This plate is the floor of a track carriage and carries a welding robot, whose foot, 304 square, is centred on the datum (x across, y along the track) and held by M16 bolts at ±130, ±130 that reach 21 mm into the plate, a 16 mm dowel at (100, 132) and a locating pin with an 8 mm shank at (-100, 132). Beside it stand a drive gearbox with a 60 mm spigot at (94, 340) and M6 screws 30 and 48 off that centre, a pinion guard below with M5 screws at (45, 320) and (45, 360), and a cable chain with M5 screws at x -47 and -9, y 363 and 388; a hand must reach a grease fitting under the robot's axis. To set the track's zero, an 8 mm gauge pin goes down through the plate at (162, 125) into a beam. Side members that hang the plate from the runner blocks are welded on above x ±154 to ±171; it has 350 mm between the rail bars and 24 mm between its top face and the beams below, must stay flat under an overturning moment of 1,400 N m, and is needed 120 times a year.

Welding the side members on will pull any plate out of flat, so flatness has to come afterwards. I laser cut the blank from 25 mm S235, 342 x 560, and face the middle down to 22 once the welds are done. The strips under the side members keep their 25.

At 22 thick, the M16 threads go right through, the bolts' 21 mm give 1.3 diameters of engagement, and 2 mm stay free over the beams. The overturning moment puts 1,400 / (2 × 0.26) = 2.7 kN on each bolt of the loaded pair.

The gearbox bore and both pin holes are finished after welding too, so the robot and the drive keep their places. A 130 mm hole on the robot's axis lets a hand through to the grease fitting. Four 8 mm holes in the raised strips hold the plate on the milling fixture, and the one at (162, 125) later takes the gauge pin.

The part in CadQuery (millimetres):

```python
"""Deck."""

import cadquery as cq

LEAD_IN = 0.5
PITCH = {3: 0.5, 4: 0.7, 5: 0.8, 6: 1, 8: 1.25, 10: 1.5, 12: 1.75, 16: 2}
TAP_DRILL = {3: 2.5, 4: 3.3, 5: 4.2, 6: 5, 8: 6.8, 10: 8.5, 12: 10.2, 16: 14}


def level(z):
    """Sketches in x, y; looks up."""
    return cq.Workplane("XY", origin=(0, 0, z))


def grid(us, vs):
    return [(u, v) for u in us for v in vs]


def around(centres, points):
    return [(u + x, v + y) for u, v in centres for x, y in points]


def tap(body, plane, points, size, depth, way=1):
    """Tapped blind holes. way: 1 if the face looks along the plane's normal, else -1."""
    for d, deep in ((size, depth), (TAP_DRILL[size], depth + 3 * PITCH[size])):
        body = body.copyWorkplane(plane).pushPoints(points).circle(d / 2).cutBlind(-way * deep)
    return body


SADDLE_X = (154, 228)
DECK_PLATE = 25
DECK_T = 22
DECK_HALF = 171
DECK_SPAN = (-160, 400)
DECK_EDGE = DECK_PLATE - DECK_T  # the side members are welded on; the deck is then faced between them
BASE_BOLTS, BASE_PINS = grid((-130, 130), (-130, 130)), grid([132], (-100, 100))
DRIVE_AT = (94, 340)
GEARBOX_HOLES = grid((-30, 30), (-48, 48))
DECK_DOWEL, DIAMOND_SEAT = [(-y, x) for x, y in BASE_PINS]
DECK_FIXTURE = grid((-162, 162), (125, 380))  # for the milling fixture; the one at (162, 125) also takes the gauge pin
CHAIN_X = -28
CHAIN_END_L = 24
CLEAT_Y = -CHAIN_END_L - 13
CHAIN_SCREWS = grid((-19, 19), (-CHAIN_END_L / 2, CLEAT_Y))
GUARD_SCREWS = grid([-49], (-20, 20))

DECK_L = DECK_SPAN[1] - DECK_SPAN[0]

# The hand hole leads to the grease fitting under the robot's axis.
deck = (
    cq.Workplane("XY")
    .box(2 * DECK_HALF, DECK_L, DECK_PLATE, centered=(True, False, False))
    .edges("|Z")
    .fillet(5)
    .translate((0, DECK_SPAN[0], -DECK_T))
    .copyWorkplane(level(DECK_EDGE))
    .hole(130)
)

deck_face = (
    cq.Workplane("XY")
    .box(2 * SADDLE_X[0], DECK_L, DECK_EDGE, centered=(True, False, False))
    .translate((0, DECK_SPAN[0], 0))
)
deck = deck.cut(deck_face)

deck = (
    deck.copyWorkplane(level(0))
    .pushPoints([DRIVE_AT])
    .cskHole(60, 60 + 2 * LEAD_IN, 90)
    .copyWorkplane(level(0))
    .pushPoints(BASE_BOLTS + [DECK_DOWEL])
    .hole(16)
    .copyWorkplane(level(0))
    .pushPoints([DIAMOND_SEAT])
    .hole(8)
    .copyWorkplane(level(DECK_EDGE))
    .pushPoints(DECK_FIXTURE)
    .hole(8)
)

deck = tap(deck, level(0), around([DRIVE_AT], GEARBOX_HOLES), 6, 12)
deck = tap(deck, level(0), around([(CHAIN_X, DECK_SPAN[1])], CHAIN_SCREWS), 5, 9)
deck = tap(deck, level(-DECK_T), around([DRIVE_AT], GUARD_SCREWS), 5, 10, -1)

result = deck
```
